Please design the outer half of a toy robot's upper arm, the link between shoulder and elbow. One design serves both arms: 200,000 a year.

Datum: shoulder axis where it crosses the seam with the inner half; outward positive, depths measured down the arm.
- Shoulder: a 4.8 mm column ends at +2, with a 1.8 mm pilot for a screw from outside.
- Over the top goes a cosmetic hood, 13.5 mm clear before and behind the axis at the seam and 14.8 outward. Its 4.8 mm post ends at +7.
- Elbow block, closed round the arm from both sides: its top wall lies 17.2 to 18.8 down, with an opening 9.9 mm wide at the seam, narrowing to 9.0 at its end, 7.05 from the seam. A boss up to 4.3 mm thick crosses 22.9 down. The block's cheek lies at +5.5, with a 6.4 mm tube beyond it on the same line.
- The forearm's knuckle begins 26.9 down.

The shoulder slips at 100 mN m; the joint to the block must carry that without working loose.

The arm has to pass 100 mN m into a block that closes round it, so shape does the holding. ABS gives a firm shell and moulds straight off the seam.

The top is half a ball of 12.5 mm radius, with 1.6 mm walls, that fits under the hood. A tube inside it sockets over the shoulder's column and sinks the screw head. The recess stays open for the hood's post.

Below, a shaft 13 mm wide narrows to 9 mm between 17.1 and 18.9 down. The block's top wall closes into that neck and stops the arm pulling out. A tenon 10 mm wide continues to 26.3, short of the forearm. Its 4.55 mm hole takes the block's boss, so the block is pinned as well as gripped, and a relief above it clears the tube.

Two small lands bear across the seam; the rest of the rim stands 0.12 mm back, which lets the joint close on known points.

The model, in FreeCAD:

```python
"""Upper arm outer."""

import math
import FreeCAD as App
import Part
from FreeCAD import Vector

WALL = 1.6
DRAFT = 1.5
CORE_DRAFT = 0.6
SEAM = 0.12  # each rim stands back from the parting by this, so that the bosses bear
BIG_CLEAR, BIG_RECESS, BIG_BOSS, BIG_TUBE = 2.5, 4.8, 5.0, 7.2  # thread-forming pan head, at the shoulder
SMALL_BOSS, SMALL_TUBE = 4.2, 6.4  # the same kind, in the elbow block
SCREW_FLOOR, SCREW_SOCKET = 1.5, 1.2  # under the head; the boss's spigot in the tube
COLUMN_END = 2
ARM_BALL_D, ARM_SHAFT_HALF = 25, 7
ARM_SHAFT = [(6.5, 0), (6.5, -17.1), (4.5, -17.1), (4.5, -18.9), (6, -18.9), (6, -20.5)]
TONGUE_HALF = 5.3
TENON_HALF, TENON_END, TENON_SCREW = 5, -26.3, (0, -22.9)  # the upper arm's end, pinned and clamped in the elbow block

X = Vector(1, 0, 0)


def tan(degrees):
    return math.tan(math.radians(degrees))


def mirrored(half):
    """A whole outline from its right half."""
    return half + [(-y, z) for y, z in reversed(half)]


def inset(outline, by):
    """The square-cornered outline moved inward."""
    points = [Vector(y, z, 0) for y, z in outline]
    sides = [b - a for a, b in zip(points, points[1:] + points[:1])]
    hand = math.copysign(1, sum(p.cross(s).z for p, s in zip(points, sides)))
    inward = [Vector(-s.y, s.x, 0).normalize() * hand for s in sides]
    return [(p.x + (a.x + b.x) * by, p.y + (a.y + b.y) * by)
            for p, a, b in zip(points, inward[-1:] + inward[:-1], inward)]


def prism(outline, start, end, draft=DRAFT):
    """An outline of (y, z) points, true at x = start, drawn to x = end and narrowing by the draft."""
    wires = []
    for x, by in ((start, 0), (end, (end - start) * tan(draft))):
        points = [Vector(x, y, z) for y, z in inset(outline, by)]
        wires.append(Part.makePolygon(points + points[:1]))
    return Part.makeLoft(wires, True, True)


def box(y0, y1, z0, z1):
    return [(y0, z0), (y1, z0), (y1, z1), (y0, z1)]


def cone(at, d, tip, root, draft=CORE_DRAFT):
    """A boss or a cored hole: d across at its tip, growing by the draft toward its root."""
    base, length = Vector(tip, *at), root - tip
    if not draft:
        return Part.makeCylinder(d / 2, length, base, X)
    return Part.makeCone(d / 2, d / 2 + length * tan(draft), length, base, X)


def screw_hole():
    """Recess, clearance hole and socket in the tube."""
    socket, clear, recess = BIG_BOSS / 2 + 0.06, BIG_CLEAR / 2, BIG_RECESS / 2
    steps = [(0, -3), (socket + 0.1, -3), (socket, 0), (clear, 0), (clear, SCREW_FLOOR), (recess, SCREW_FLOOR),
             (recess + 40 * tan(CORE_DRAFT), SCREW_FLOOR + 40), (0, SCREW_FLOOR + 40)]
    points = [Vector(COLUMN_END + depth, radius, 0) for radius, depth in steps]
    return Part.Face(Part.makePolygon(points + points[:1])).revolve(Vector(0, 0, 0), X, 360)


r = ARM_BALL_D / 2


def ball(wall):
    return Part.makeSphere(r + 0.02 - wall, Vector(-0.4, 0, 0), X, 0, 90, 360)


other_side = Part.makeBox(80 + SEAM, 140, 430, Vector(-80, -70, -130))
hollow = ball(WALL).multiFuse([
    other_side,
    prism(box(-3, 3, ARM_SHAFT[-1][1] + 2.4, 0), -1, ARM_SHAFT_HALF - WALL),
    prism(box(-2.9, 2.9, TENON_END + 1, 0), -1, TONGUE_HALF - 2, CORE_DRAFT),
]).removeSplitter()
hollow = hollow.cut(cone((0, 0), BIG_TUBE, COLUMN_END - SCREW_SOCKET, 40))

half = ball(0).multiFuse([
    prism(mirrored(ARM_SHAFT), 0, ARM_SHAFT_HALF, CORE_DRAFT),
    prism(box(-TENON_HALF, TENON_HALF, TENON_END, ARM_SHAFT[-1][1] + 1), 0, TONGUE_HALF + 0.15, CORE_DRAFT),
]).removeSplitter()
half = half.cut(hollow)
half = half.cut(cone(TENON_SCREW, SMALL_BOSS + 0.35, 0, 10, 0))
half = half.cut(cone(TENON_SCREW, SMALL_TUBE + 0.3, TONGUE_HALF + 0.15, 10))
half = half.cut(screw_hole())
# lands that bear across the seam
half = half.multiFuse([cone((y, 0), 1.1, 0, 0.5, 0) for y in (-r + WALL / 2, r - WALL / 2)])

result = half.removeSplitter()
Part.show(result)
```
